Closing the back of a compressed-air valve, this cover sits on a 30 × 55 mm body face, held by four M4 screws on a 17 × 42 mm rectangle (width first) centred on the spool's axis. At the end of its stroke the spool's shoulder, flat from 8 to 15.1 mm diameter, arrives exactly at the joint face and pushes with up to 700 N, with an 8 mm tail reaching 4 mm beyond; the space behind must breathe through a 6 × 2 mm filter disc. The face must also press an O-ring in a 22.4 mm recess round the axis and a 6.2 mm one centred 10.5 mm to one side and 11 mm below; 4,000 a year, at low cost, no more than 25 mm long, in dust and oil mist.

Low cost at 4,000 a year favours die-casting in aluminium A380: the pockets come out of the tool, and only the joint face, screw holes and filter seat are machined. Paint finishes the outside.

An 18 mm round room takes the spool's tail. Two ribs, 3 mm wide and 10 mm apart, reach into it and stop the shoulder at the joint face. They clear the tail by 1 mm at the joint face and, with their draft, by 0.8 mm at its end, and leave the rest open, so air still reaches the filter. About 13 mm² of rib meets the shoulder, so 700 N gives 54 MPa.

The filter sits in the 4.5 mm floor, with a 3 mm vent behind it. Screw wells enter from behind and are drawn out toward the middle; cores from the joint face lie between them, which keeps the walls round the wells near 2 mm. Beside the tail's room the sides stay 6 mm thick and may hold pores, so the joint face gets only a light cut, to keep the dense skin under the O-rings. The cores stay outside both O-ring faces. The outside has 1° of draft, the cores and wells 2.5°.

CAD program (FreeCAD, mm):

```python
"""Rear cover."""

import FreeCAD as App
import Part
from FreeCAD import Vector
from math import atan2, cos, degrees, radians, sin, sqrt, tan

DRILL_POINT = 140  # of all blind holes
BODY_W = 30
BODY_H = 55
M4_CLEAR = 4.5
REAR_SCREWS = (17, 42)
REAR_L, REAR_R, REAR_END_R, REAR_DRAFT = 17.5, 2, 4, 1
REAR_WALL, REAR_FLOOR, CORE_DRAFT, CORE_R = 2.5, 4.5, 2.5, 0.8
TAIL_ROOM_D, RIB_W, RIB_GAP, RIB_R = 18, 3, 10, 1.4
WELL_W, WELL_L, WELL_R, CORE_W, CORE_L = 8, 16.5, 0.5, 5, 12.5  # screw wells from behind, cores from the joint face
FILTER_H = 2
FILTER_SEAT = 5.93
FILTER_DRILL = 5.8
FILTER_DEPTH = 2.5
VENT_D = 3
VENT_DEPTH = 5.5

ORIGIN = Vector(0, 0, 0)
X_AXIS = Vector(1, 0, 0)


def polygon_face(points):
    """A flat face with the given corners."""
    corners = [Vector(*p) for p in points]
    return Part.Face(Part.makePolygon(corners + corners[:1]))


def filter_seat(x):
    """A reamed seat for a breather disc, and the vent behind it, from x toward +x."""
    point = (FILTER_DRILL - VENT_D) / 2 / tan(radians(DRILL_POINT / 2))
    profile = polygon_face([
        (0, 0, 0),
        (0, FILTER_SEAT / 2, 0),
        (FILTER_H, FILTER_SEAT / 2, 0),
        (FILTER_H, FILTER_DRILL / 2, 0),
        (FILTER_DEPTH, FILTER_DRILL / 2, 0),
        (FILTER_DEPTH + point, VENT_D / 2, 0),
        (VENT_DEPTH, VENT_D / 2, 0),
        (VENT_DEPTH, 0, 0),
    ])
    return profile.revolve(ORIGIN, X_AXIS, 360).translated(Vector(x, 0, 0))


def edges_between(shape, x0, x1):
    """Selects the edges whose centres lie between x0 and x1."""
    return [e for e in shape.Edges if x0 - 0.01 < e.CenterOfMass.x < x1 + 0.01]


def rounded_rectangle(x, width, height, radius):
    """A wire across the x axis, centred on it."""
    y, z = width / 2 - radius, height / 2 - radius
    arcs = []
    for cy, cz, start in ((y, z, 0), (-y, z, 90), (-y, -z, 180), (y, -z, 270)):
        points = []
        for angle in (start, start + 45, start + 90):
            a = radians(angle)
            points.append(Vector(x, cy + radius * cos(a), cz + radius * sin(a)))
        arcs.append(points)
    edges = []
    for i, points in enumerate(arcs):
        edges.append(Part.Arc(*points).toShape())
        edges.append(Part.LineSegment(points[2], arcs[(i + 1) % 4][0]).toShape())
    return Part.Wire(edges)


def cone_sector(y, z, r0, r1, length, start, angle):
    """Part of a cone along +x. Angles run from +y toward +z."""
    profile = polygon_face([(0, 0, 0), (0, r0, 0), (length, r1, 0), (length, 0, 0)])
    sector = profile.revolve(ORIGIN, X_AXIS, angle)
    return sector.rotated(ORIGIN, X_AXIS, start).translated(Vector(0, y, z))


def tapered_bar(w0, w1, length, z0, z1):
    """A bar from z0 to z1 whose half width goes from w0 at x = 0 to w1 at x = length."""
    profile = polygon_face([(0, -w0, z0), (0, w0, z0), (length, w1, z0), (length, -w1, z0)])
    return profile.extrude(Vector(0, 0, z1 - z0))


def tapered_slot(slot_l, slot_w, length, draft):
    """A slot along z, extruded toward +x. It narrows if the draft is positive."""
    r0 = slot_w / 2
    r1 = r0 - length * tan(radians(draft))
    z = (slot_l - slot_w) / 2
    return tapered_bar(r0, r1, length, -z, z).multiFuse([
        cone_sector(0, z, r0, r1, length, 0, 180),
        cone_sector(0, -z, r0, r1, length, 180, 180),
    ]).removeSplitter()


def spool_room():
    """Room for the spool's tail, with two ribs that stop the spool."""
    length = REAR_L - REAR_FLOOR
    inset = length * tan(radians(CORE_DRAFT))
    # Centres of the roundings at the tip and at the root of a rib
    tip_y, tip_z = RIB_W / 2 - RIB_R, RIB_GAP / 2 + RIB_R
    root_y = RIB_W / 2 + RIB_R
    root_z = sqrt((TAIL_ROOM_D / 2 - RIB_R) ** 2 - root_y ** 2)
    root_angle = degrees(atan2(root_z, root_y))

    tip = polygon_face([
        (0, -tip_y, RIB_GAP / 2),
        (length, -tip_y, RIB_GAP / 2 - inset),
        (length, -tip_y, tip_z),
        (0, -tip_y, tip_z),
    ]).extrude(Vector(0, 2 * tip_y, 0))
    root = polygon_face([
        (0, -root_y, root_z),
        (0, root_y, root_z),
        (0, 2 * root_y, 2 * root_z),
        (0, -2 * root_y, 2 * root_z),
    ]).extrude(Vector(length, 0, 0))
    rib = tapered_bar(RIB_W / 2, RIB_W / 2 + inset, length, tip_z, root_z).multiFuse([
        tip,
        cone_sector(tip_y, tip_z, RIB_R, RIB_R + inset, length, -90, 90),
        cone_sector(-tip_y, tip_z, RIB_R, RIB_R + inset, length, 180, 90),
        root,
    ])
    corners = [
        cone_sector(root_y, root_z, RIB_R, RIB_R - inset, length, root_angle, 180 - root_angle),
        cone_sector(-root_y, root_z, RIB_R, RIB_R - inset, length, 0, 180 - root_angle),
    ]

    room = Part.makeCone(TAIL_ROOM_D / 2, TAIL_ROOM_D / 2 - inset, length, ORIGIN, X_AXIS)
    room = room.cut(rib).cut(rib.rotated(ORIGIN, X_AXIS, 180))
    corners += [c.rotated(ORIGIN, X_AXIS, 180) for c in corners]
    return room.multiFuse(corners).removeSplitter()


def rear_casting():
    """The rear cover before it is drilled. The face on the body is x = 0."""
    taper = 2 * REAR_L * tan(radians(REAR_DRAFT))
    front = rounded_rectangle(0, BODY_W, BODY_H, REAR_R)
    end = rounded_rectangle(REAR_L, BODY_W - taper, BODY_H - taper, REAR_END_R)
    casting = Part.makeLoft([front, end], True, True)
    casting = casting.cut(spool_room())
    # Cores between the wells
    core = tapered_slot(CORE_L, CORE_W, REAR_L - REAR_WALL, CORE_DRAFT)
    core_z = (BODY_H - 2 * REAR_WALL - CORE_L) / 2
    for z in (-core_z, core_z):
        casting = casting.cut(core.translated(Vector(0, 0, z)))
    casting = casting.makeFillet(
        CORE_R, edges_between(casting, REAR_L - REAR_FLOOR, REAR_L - REAR_WALL)
    )
    # Screw wells, drawn out toward the middle to thin the metal there
    well = tapered_slot(WELL_L, WELL_W, REAR_L, -CORE_DRAFT)
    well_y = REAR_SCREWS[0] / 2
    well_z = (REAR_SCREWS[1] + WELL_W - WELL_L) / 2
    for y in (-well_y, well_y):
        for z in (-well_z, well_z):
            casting = casting.cut(well.translated(Vector(REAR_FLOOR, y, z)))
    return casting.makeFillet(WELL_R, edges_between(casting, REAR_FLOOR, REAR_FLOOR))


screw_holes = [
    Part.makeCylinder(M4_CLEAR / 2, REAR_L, Vector(0, y * REAR_SCREWS[0] / 2, z * REAR_SCREWS[1] / 2), X_AXIS)
    for y in (-1, 1)
    for z in (-1, 1)
]

result = rear_casting()
for hole in screw_holes:
    result = result.cut(hole)
result = result.cut(filter_seat(REAR_L - REAR_FLOOR))
Part.show(result)
```
